- One of two equal fingers of a parallel gripper; 600 a year. One is used turned over.
- Datum: crank pin at the origin, x forward, z along the pins, z = 0 at mid-thickness.
- Pins: M4, turning in the finger, at (0, 0) and (28.5, −8).
- The two fingers meet on the line y = −16.5 when shut.
- Room along z: 10.5 between the nuts above and the guide link below.
- Objects: 15 to 55 wide. At 55, the gripper's links reach forward to x = 27 behind the object, which is held by its middle.
- Load: 4.3 N at the jaw when nearly shut, rising to 8.7 N on a 55 mm object.
- Pupils' use indoors, to 35 °C.

Grip force bends the finger in its own plane, so it prints flat in PLA, with the layers along the bending.

- It is 10 mm thick, which leaves 0.5 mm of end play in the 10.5.
- The jaw runs from x = 63 to 73. A 55 mm block held at x = 68 reaches back to 40.5, about 13 mm clear of the links.
- The jaw stands 3 mm inside the body's edge, so only the tips touch the object.
- The body is 11 mm wide. At the second pin the lever is 39.5 mm: 8.7 x 39.5 = 344 N mm on some 190 mm³ beside the hole, or 1.8 MPa.
- Three small grooves across the jaw give it some hold.
- Both pin holes are reamed to 4.03 mm, a running fit on M4 threads, as play here shows at the tips.

The shape is symmetrical about mid-thickness, so turned over it is the other finger.

The model, in FreeCAD:

```python
"""Finger. From the crank's pin, with the jaw toward -y; turned over, it is the other finger."""

import FreeCAD as App
import Part
from FreeCAD import Vector

PIVOT_BORE = 4.03  # reamed: a running fit on an M4 6g thread, which is 3.98 at most
PLATE_T = 10
MODULE = 1.5
TEETH = 18
GUIDE_X, GUIDE_Y = 28.5, 5.5
FINGER_L, FINGER_W, FINGER_BEND, JAW_IN, JAW_L, JAW_T, RIB_PITCH = 73, 11, 59, 16.5, 10, 6, 2.5
GEAR_R = MODULE * TEETH / 2
FINGER_PIVOTS = [(0, 0), (GUIDE_X, GUIDE_Y - GEAR_R)]

half, guide = FINGER_W / 2, Vector(*FINGER_PIVOTS[1], 0)
along = Vector(guide).normalize() * half
heel = Vector(-along.y, along.x, 0)

outline = Part.makePolygon([
    -heel,
    Vector(guide.x - 1, guide.y - half, 0),
    Vector(FINGER_BEND - 2, guide.y - half, 0),
    Vector(FINGER_L - JAW_L, -JAW_IN, 0),
    Vector(FINGER_L, -JAW_IN, 0),
    Vector(FINGER_L, JAW_T - JAW_IN, 0),
    Vector(FINGER_BEND + 2, guide.y + half, 0),
    Vector(guide.x + 1, guide.y + half, 0),
    heel,
])
heel_arc = Part.Arc(heel, -along, -heel).toShape()
profile = Part.Face(Part.Wire(outline.Edges + [heel_arc]))
profile.translate(Vector(0, 0, -PLATE_T / 2))
finger = profile.extrude(Vector(0, 0, PLATE_T))


def upright_edges(shape, x, reach):
    """The edges along z that lie within reach of x."""
    return [
        e for e in shape.Edges
        if e.BoundBox.ZLength > PLATE_T / 2 and abs(e.CenterOfMass.x - x) < reach
    ]


finger = finger.makeFillet(40, upright_edges(finger, GUIDE_X, 2))
finger = finger.makeFillet(5, upright_edges(finger, FINGER_BEND, 3))

# ribbed jaw
ribs = [
    Part.makeCylinder(
        0.6, PLATE_T, Vector(FINGER_L - JAW_L / 2 + i * RIB_PITCH, -JAW_IN, -PLATE_T / 2)
    )
    for i in (-1, 0, 1)
]
finger = finger.cut(ribs)

rim = [
    e for e in finger.Edges
    if abs(e.CenterOfMass.z) > PLATE_T / 2 - 0.01
    and (e.CenterOfMass.x < FINGER_L - JAW_L - 1 or e.CenterOfMass.y > 1 - JAW_IN)
]
finger = finger.makeChamfer(0.4, rim)

bores = [
    Part.makeCylinder(PIVOT_BORE / 2, PLATE_T + 2, Vector(x, y, -PLATE_T / 2 - 1))
    for x, y in FINGER_PIVOTS
]
finger = finger.cut(bores)

result = finger
Part.show(result)
```
